Closing the chemical tank of a spraying drone takes a cap that a wet, gloved hand can open at every refill. The tank's neck has a male 80 × 3 mm thread and a narrow sealing bead, 71.5 mm across, whose top stands 23 mm above a platform; a flat rubber gasket, 67 mm inside, 80.9 mm outside and 2 mm thick, is to be squeezed to 1.7 mm on the bead and must stay in the cap when it is off. A wall stands 49 mm behind the neck's axis, the tank's shoulders rise at 45 degrees from 50 mm to either side of it at platform level, and 150 caps are needed a year.

Polypropylene stands up to the chemicals, and against a polyethylene neck it is less likely to gall than the same plastic would be. The cap is turned and threaded from rod, and its grips are milled.

At 90 mm across it is as large as the wall allows with 4 mm to spare, which gives the hand leverage. Twelve flutes, 1.5 mm deep, run up the lower 9 mm of the skirt and leave 3.5 mm of wall outside the thread.

The skirt is 18 mm deep: 13 mm of thread, a little over four turns, and a 5 mm relief behind it. The relief is 80.5 mm across, so the 80.9 mm gasket springs in and stays there. With the gasket squeezed, the skirt ends 6.7 mm above the platform and clears the shoulders. The top is 4 mm thick and has a low 14 mm boss.

The part in OpenSCAD (millimetres):

```openscad
// Filler cap, the way up that it is fitted. z = 0 is the face that presses the gasket, 24.7 mm above the platform when closed.

$fn = 96;

FILLER_D = 80;
CAP_D = 90;
CAP_SKIRT = 18;
CAP_TOP = 4;
CAP_BOSS_D = 14;
CAP_BOSS_H = 2;
CAP_FLUTES = 12;
FLUTE_D = 12;
FLUTE_R = 49.5;
CAP_RELIEF = 5;
RELIEF_DEPTH = 0.25;
eps = 0.01;

r = CAP_D / 2;
thread = FILLER_D / 2;

module body() {
    rotate_extrude()
        polygon([
            [0, 0],
            [thread + RELIEF_DEPTH, 0],
            [thread + RELIEF_DEPTH, -CAP_RELIEF],
            [thread, -CAP_RELIEF],
            [thread, -CAP_SKIRT],
            [r, -CAP_SKIRT],
            [r, CAP_TOP - 3],
            [r - 3, CAP_TOP],
            [CAP_BOSS_D / 2, CAP_TOP],
            [CAP_BOSS_D / 2 - 1, CAP_TOP + CAP_BOSS_H],
            [0, CAP_TOP + CAP_BOSS_H]
        ]);
}

module flutes() {
    for (i = [0 : CAP_FLUTES - 1])
        rotate([0, 0, i * 360 / CAP_FLUTES])
            translate([FLUTE_R, 0, -CAP_SKIRT - eps])
                cylinder(d = FLUTE_D, h = CAP_SKIRT / 2 + eps);
}

difference() {
    body();
    flutes();
}
```
